Three petals open over a serving tray and close round the plate for the journey. Design the petal itself, glossy magenta; 300 a year, with some money for tooling.

Positions are radius from the tray's axis and height over its underside, petal open.
- Hinge at 50 / 198 mm; it swings 54° down and inward over an empty tray, and about 51° onto a plate.
- It is carried on a metal bracket: flat top at a height of 208 mm, radius 45 to 70 mm, 28 mm wide, M3 screws from below at radius 63 mm, 10.3 mm each side.
- Closed, its inside meets the plate's rim (radius 125 mm, height 74.5 mm) through a glued silicone strip 16 x 28 x 4 mm. The tip dips into a hollow in the tray, whose floor is at 11 mm, between radii of 94 and 134 mm; it is 38 mm wide there, and 80 mm at the tray's top, at 33 mm.
- A 16 mm rubber pad is glued under the tip.
- Open, it stays within a radius of 275 mm.

A spring holds it up against 0.1 N m at most. Guests will knock it.

Weight and knocks pull against each other, so the petal is a hollow shell with a 3 mm wall, injection moulded in PC-ABS, which is tough and comes out coloured and glossy. At an estimated 45 g, centred about 100 mm from the hinge, it asks 0.044 N m of the spring's 0.1; strip, pad and bracket bring that to about 0.05.

The back is crowned and arched. It starts 32 mm wide at the bracket, spreads to 79 mm at a radius of 206 mm, and narrows to a tip at 238 mm. Turned down by 54°, that tip comes to a radius of about 121 mm and a height of 17 mm, and its lower edge to 14 mm, inside the tray's hollow and 3 mm clear of its floor. On a plate the strip meets the rim at about 51°, and the tip stops some 4 mm higher.

The mould opens straight up and parts along the rim; the sides have 6° of draft. The root has a flat seat at 208 mm and two bosses for M3 inserts. From a radius of 217 mm outward the tip is solid, with a flat underside for the pad.

The part in CadQuery (millimetres):

```python
"""Petal."""

import math
import cadquery as cq

ROOT_TOP = 208
ROOT_SCREW = (63, 10.3)
PETAL_ROWS = [  # along the petal: radius, height of its back, half width, height of its rim
    (46, 210.5, 15.5, 208), (52, 216, 16, 208), (60, 221.5, 16, 208), (71, 225.5, 16, 208), (85, 226.5, 16, 213), (102, 224.5, 17, 212.5),
    (122, 220, 19, 209), (142, 213.5, 23, 204), (161, 205, 29, 196.5), (178, 196, 35, 188.5), (193, 186.5, 38.5, 179.5), (206, 177, 39.5, 170.5),
    (217, 167.5, 37.5, 162), (226, 159.5, 32, 154), (232, 154, 24, 148.5), (236, 150, 15, 145), (238, 148, 7, 143.5)]
PETAL_CROWN = 450
PAD_SLOPE = 42
PETAL_WALL, PETAL_SEAT, PETAL_BLADE, PETAL_DRAFT = 3, 3, 12, 6  # the rows at which the root's flat seat ends and the solid tip begins


def polar(radius, angle):
    return radius * math.cos(math.radians(angle)), radius * math.sin(math.radians(angle))


def blade_rim(radius):
    """The flat underside of the petal's tip."""
    start, _, _, height = PETAL_ROWS[PETAL_BLADE]
    return radius, height - (radius - start) * math.tan(math.radians(PAD_SLOPE))


PETAL_INSERTS = [(ROOT_SCREW[0], side * ROOT_SCREW[1], ROOT_TOP) for side in (1, -1)]


def petal_form(wall=0):
    """A crowned back with rounded, drafted sides, lofted on past the rim; with a wall, the room under it."""
    rows, lean = PETAL_ROWS[:PETAL_BLADE + 1] if wall else PETAL_ROWS, math.tan(math.radians(PETAL_DRAFT))
    sections = []
    for k, (radius, back, half, rim) in enumerate(rows):
        before, after = PETAL_ROWS[max(k - 1, 0)], PETAL_ROWS[min(k + 1, len(PETAL_ROWS) - 1)]
        sag, corner = 0.5 + half**2 / (2 * PETAL_CROWN), min(0.55 * (back - rim - 1), 5) * (0.6 if wall else 1)
        top = back - wall * math.hypot(1, (after[1] - before[1]) / (after[0] - before[0])) * (1.6 if k == PETAL_BLADE else 1)
        side = lambda z: (half - wall - (z - rim) * lean, z)
        knee, floor = side(top - sag), side(rim - 9)
        shoulder = (knee[0] - corner, top - sag * (knee[0] - corner) / (knee[0] + corner))
        right = [shoulder, knee, side(knee[1] - corner), floor]
        left = [(-y, z) for y, z in right]
        section = (
            cq.Workplane("YZ", origin=(radius, 0, 0))
            .bezier([left[0], (0, 2 * top - shoulder[1]), right[0]])
            .bezier(right[:3])
            .lineTo(*right[3])
            .lineTo(*left[3])
            .lineTo(*left[2])
            .bezier(left[2::-1])
            .wire()
        )
        # the back and its rounded corners run on as one smooth edge
        sections.append(cq.Face.makeFromWires(section.val()).clean().outerWire())
    return cq.Workplane(obj=cq.Solid.makeLoft(sections))


def under_petal():
    """All that lies below the rim, where the mould parts."""
    rim, start, end = [(radius, height) for radius, _, _, height in PETAL_ROWS], (10, ROOT_TOP), blade_rim(270)
    return (
        cq.Workplane("XZ")
        .spline(rim[PETAL_SEAT:PETAL_BLADE + 1], tangents=[polar(1, 35), polar(1, -PAD_SLOPE)])
        .lineTo(*end)
        .lineTo(end[0], 90)
        .lineTo(start[0], 90)
        .lineTo(*start)
        .close()
        .extrude(70, both=True)
    )


def petal_posts(radius, height, draft):
    """The bosses for two M3 inserts, or the pins that core them."""
    post = cq.Solid.makeCone(radius, radius + height * math.tan(math.radians(draft)), height)
    return cq.Workplane("XY").pushPoints(PETAL_INSERTS).eachpoint(lambda loc: post.moved(loc))


def petal_room():
    return petal_form(PETAL_WALL).cut(petal_posts(4.4, 16, 1)).union(petal_posts(2, 11, -0.5))


result = petal_form().cut(under_petal()).cut(petal_room())
```
